Design a swinging blade for a 900 mm rotary mower. Two are fitted per machine, so 400 a year plus spares.

The rotor turns clockwise from above at 2,030 rpm. Each blade hangs on its own pivot, 270 mm from the rotor's axis, and must swing back freely when it hits a stump. The deck's wall is at 460 mm from that axis.

The pivot is a 26 mm hardened barrel with a gap 5.5 mm high for the blade. Take the gap's lower face as datum. Under it are a 40 mm flange, 5 mm thick, and a bolt head of 7.5 mm. The cutting plane is 14 mm below the datum, and nothing but the blades may reach it.

Expect about 7.5 kN of pull, sand, and stones. Depots will resharpen it.

The pivot's gap sets the thickness: 5 mm leaves 0.5 mm for swinging. Wear steel of 450 HB resists sand and holds an edge, and it can still be laser cut and bent.

The blade steps down 14 mm between 50 and 90 mm from the pivot. This puts the edge in the cutting plane while the bolt head stays 1.5 mm above it. The bends have a 15 mm inside radius, three times the thickness, as steel this hard cracks in tight ones.

The tip is an arc of 180 mm about the pivot. It cuts the full 900 mm and stays 10 mm from the wall however the blade swings.

At 60 mm wide, 33.7 mm of steel is left beside the 26.3 mm eye. With 7.5 kN that is 45 MPa of tension. The step adds bending: the flat part beyond it pulls with 3.6 kN, 14 mm below the eye, and the slope with 1.5 kN at half that depth, which makes 61 N m. On the full 60 x 5 mm that is 244 MPa. Even if all of it reached the eye, the steel there would see 480 MPa with the tension, and it yields at about 1,200 MPa.

Only the outer 78 mm of the leading side is ground, at 25 degrees from above, with a 0.4 mm land so that the edge does not chip at once.

CAD program (CadQuery, mm):

```python
"""Blade. Its pivot is the origin, and z = 0 is the cutting plane; the engine turns clockwise from above, so the edge leads toward -y."""

import math
import cadquery as cq

CUT_D = 900
BLADE_T, BLADE_W, BLADE_STEP, BLADE_R, BLADE_BEVEL = 5, 60, 14, 270, 25
BLADE_RAMP = (50, 90)
BLADE_EDGE_FROM, BLADE_LAND = 100, 0.4
BLADE_BUSH = (26, 5.5, 40, 5, 12.5)


def polar(r, degrees, about=(0, 0)):
    return (about[0] + r * math.cos(math.radians(degrees)), about[1] + r * math.sin(math.radians(degrees)))


def bends(*points):
    """Selects the edges across the blade whose middles are nearest to points (x, z)."""
    first, second = [cq.selectors.NearestToPointSelector((x, 0, z)) for x, z in points]
    return first + second


BLADE_L = CUT_D / 2 - BLADE_R  # the tip is an arc about the pivot: a blade that swings stays 10 from the wall
ground = True

w = BLADE_W / 2
r = 3 * BLADE_T  # inside radius of the bends
lean = BLADE_T * math.tan(math.atan2(BLADE_STEP, BLADE_RAMP[1] - BLADE_RAMP[0]) / 2)
lower = [(-w, BLADE_STEP), (BLADE_RAMP[0], BLADE_STEP), (BLADE_RAMP[1], 0), (BLADE_L + w, 0)]
upper = [
    (-w, BLADE_STEP + BLADE_T),
    (BLADE_RAMP[0] + lean, BLADE_STEP + BLADE_T),
    (BLADE_RAMP[1] + lean, BLADE_T),
    (BLADE_L + w, BLADE_T),
]

# the folded sheet, with its rear corners rounded
blade = (
    cq.Workplane("XZ")
    .polyline(lower + upper[::-1])
    .close()
    .extrude(w, both=True)
    .edges("|Y")
    .edges(bends(lower[1], upper[2]))
    .fillet(r)
    .edges("|Y")
    .edges(bends(upper[1], lower[2]))
    .fillet(r + BLADE_T)
    .edges("|Z and <X")
    .fillet(w - 2)
)

# the tip arc and the hole for the bush
blade = blade.intersect(
    cq.Workplane("XY").circle(BLADE_L).circle(BLADE_BUSH[0] / 2 + 0.15).extrude(2 * BLADE_STEP)
)

if ground:
    blade = blade.cut(
        cq.Workplane("YZ")
        .workplane(offset=BLADE_EDGE_FROM)
        .polyline([(-w, BLADE_LAND), (-w, 2 * BLADE_T), polar(20, BLADE_BEVEL, (-w, BLADE_LAND))])
        .close()
        .extrude(BLADE_L)
    )

result = blade
```
